This recess holds a 0.6 kg lamp behind an oval opening in a flooded hull's bow and closes the gap round it.

Coordinates in mm: x from the centreline, y aft, z up. The lamp's face centre is at (−144, 46, 197), its beam forward and 42 degrees down. It is 76 mm across and 78 long. Its back has two M4 threads 19.5 mm either side of centre, a 19 mm hexagon connector in the middle, and a 16 mm zinc button 19.5 mm below.

The opening, seen from ahead, is 82 wide and 108 high, centred at x −144, z 217. The shell's inside at height z is an arc of radius 122 + 142 cos t about (0, 230 + 35(1 − cos t)), where sin t = (263 − z) / 142. The part is glued to it.

Inboard, a tie bar's end face at x −100 takes two M4 screws at y 20, z 211 and 223. Sea water, 150 m; ten a year.

An oval seen from ahead, a floor square to a sloping beam and a rim on a curved bow don't suit any simple tool. Printing in resin makes all three at once. It is printed solid so that it takes up no water at depth; with water on both sides, 3 mm walls are enough.

The recess runs straight back from the opening with the same 82 by 108 mm oval, which leaves the lamp 3 mm at each side. It ends in a floor square to the beam, 78 mm behind the lamp's face, so the lamp bolts flat against it. Below that floor, from z 224 down, an upright wall at y 127 closes the rest of the oval.

The floor has two 4.5 mm screw holes, a 27 mm hole that passes the connector and, while the zinc is off, a socket round its hexagon, and, running into that one, an 18 mm hole that keeps the zinc in open water.

The rim follows the shell with 0.1 mm for glue. Where it would run out thin it is chamfered 1.5 mm, which also takes a bead of glue. Two 4.5 mm holes in the inboard wall meet the tie bar. Their screws need button heads, 2.2 mm high, to let the lamp slide past.

The part in CadQuery (millimetres):

```python
"""Starboard lamp cup. The origin is the centre of the lamp's face: z along the beam, x to port, y up and forward."""

import math
import cadquery as cq

SIDES = (1, -1)  # port, starboard
CLEAR = {2: 2.4, 3: 3.4, 4: 4.5, 5: 5.5, 6: 6.6, 8: 9, 12: 13}  # ISO 273 medium, but fine for M12
BUTTON_D = 16


def sin(angle):
    return math.sin(math.radians(angle))


def cos(angle):
    return math.cos(math.radians(angle))


def tan(angle):
    return math.tan(math.radians(angle))


SEAM_Z = 295
BOW_Y, STERN_Y = 230, 540  # centres of the two round ends
HULL_R, HULL_H, SHOULDER_R = 267, 177, 145
CHIN = 35
WALL, DRAFT = 3, 3
DECK_T = 20
FLANGE_R = 292
FLANGE_H = DECK_T / 2 + WALL
EDGE_R = 7
ROOT_R = 5
LOWER = cq.Location((0, 0, SEAM_Z), (0, 1, 0), 180)


def stadium(h, r, bow):
    middle = (0, (bow + STERN_Y) / 2, h)
    return cq.Workplane("XY", origin=middle).slot2D(STERN_Y - bow + 2 * r, 2 * r, 90).val()


def waterlines(inset, droop):
    """Height, half width and bow centre of the hull's level sections, `inset` under the skin."""
    lines = []
    for k in range(13):
        t = DRAFT + (90 - DRAFT) * k / 12
        slope = math.degrees(math.atan2(SHOULDER_R * cos(t), (SHOULDER_R + droop) * sin(t)))
        flatter = inset * (1 - sin(t + slope)) / sin(slope) if 0 < k < 12 else 0
        lines.append((HULL_H - SHOULDER_R + (SHOULDER_R - inset) * sin(t), HULL_R - SHOULDER_R + (SHOULDER_R - inset) * cos(t),
                      BOW_Y + droop * (cos(DRAFT) - cos(t)) + flatter))
    return lines


def hull(inset, foot, droop):
    """Half of the hull as a solid, from the skirt's foot up: its skin, or the room `inset` under it."""
    lines = waterlines(inset, droop)
    h, r, _ = lines[0]
    flange = FLANGE_H - inset
    edge = (FLANGE_R - inset, flange)
    root = (r + (h - flange) * tan(DRAFT), flange)
    half = (
        cq.Sketch()
        .polygon([(0, foot), (FLANGE_R - inset + (flange - foot) * tan(DRAFT), foot), edge, root, (r, h), (0, h), (0, foot)])
        .vertices(cq.selectors.NearestToPointSelector((*edge, 0)))
        .fillet(EDGE_R - inset)
        .reset()
        .vertices(cq.selectors.NearestToPointSelector((*root, 0)))
        .fillet(ROOT_R + inset)
        .reset()
    )
    section = cq.Workplane("XZ", origin=(0, STERN_Y, 0)).placeSketch(half)
    side = section.revolve(180, (0, 0, 0), (0, 1, 0)).union(section.extrude(STERN_Y - BOW_Y))
    middle = (BOW_Y + STERN_Y) / 2
    skirt = side.union(side.rotate((0, middle, 0), (0, middle, 1), 180))
    return skirt.union(cq.Workplane(obj=cq.Solid.makeLoft([stadium(*line) for line in lines])))


LAMP_X, LAMP_OVAL, LAMP_OVAL_Z = 144, (82, 108), 217
LAMP_DIP = 42
LAMP_L = 78
CUP_T = 3
CUP_BACK = 130
LAMPS = [cq.Location((s * LAMP_X, 46, 197), (1, 0, 0), 90 + LAMP_DIP) for s in SIDES]  # z along the beam, from the bezel's face
LAMP_SCREWS, LAMP_BUTTON = [(19.5, 0), (-19.5, 0)], (0, -19.5)
CUP_IN_X, CUP_EDGE = LAMP_X - LAMP_OVAL[0] / 2, 1.5  # the rim's thin edge is blunted, and takes a bead of glue
BOW_TIE_AT = (20, LAMP_OVAL_Z)
BOW_TIE_PITCH = 12
CUP_SCREWS = [(BOW_TIE_AT[0], BOW_TIE_AT[1] + s * BOW_TIE_PITCH / 2) for s in SIDES]


def recess(s, grow):
    """The lamp's recess, `grow` larger all round, in the boat's frame."""
    ahead = cq.Workplane(cq.Plane(LAMPS[s < 0])).workplane(offset=-LAMP_L - grow).rect(400, 400).extrude(400)
    return (
        cq.Workplane("XZ", origin=(s * LAMP_X, CUP_BACK - CUP_T + grow, LAMP_OVAL_Z))
        .slot2D(LAMP_OVAL[1] + 2 * grow, LAMP_OVAL[0] + 2 * grow, 90)
        .extrude(170)
        .intersect(ahead)
    )


s = -1

# The cup in the boat's frame
room = cq.Workplane(obj=hull(WALL + 0.1, -1, CHIN).val().moved(LOWER))
cup = recess(s, CUP_T).intersect(room).cut(recess(s, 0))

# The inner edge of the rim
reach_x, reach_z = (LAMP_OVAL[0] + CUP_T) / 2, (LAMP_OVAL[1] + CUP_T) / 2
mouth = cq.selectors.BoxSelector(
    (s * LAMP_X - reach_x, -500, LAMP_OVAL_Z - reach_z),
    (s * LAMP_X + reach_x, 500, LAMP_OVAL_Z + reach_z),
    boundingbox=True,
)
cup = cup.faces("%BSPLINE").edges(mouth).chamfer(CUP_EDGE)

cup = cup.cut(
    cq.Workplane("YZ", origin=(s * (CUP_IN_X + 1), 0, 0))
    .pushPoints(CUP_SCREWS)
    .circle(CLEAR[4] / 2)
    .extrude(-s * (CUP_T + 2))
)

# The floor's holes, in the lamp's frame
floor = cq.Workplane("XY", origin=(0, 0, -LAMP_L))
result = (
    cq.Workplane(obj=cup.val().moved(LAMPS[s < 0].inverse))
    .cut(floor.circle(27 / 2).extrude(-CUP_T))
    .cut(cq.Workplane("XY", origin=(0, 0, -LAMP_L)).pushPoints([LAMP_BUTTON]).circle((BUTTON_D + 2) / 2).extrude(-CUP_T))
    .cut(cq.Workplane("XY", origin=(0, 0, -LAMP_L)).pushPoints(LAMP_SCREWS).circle(CLEAR[4] / 2).extrude(-CUP_T))
)
```
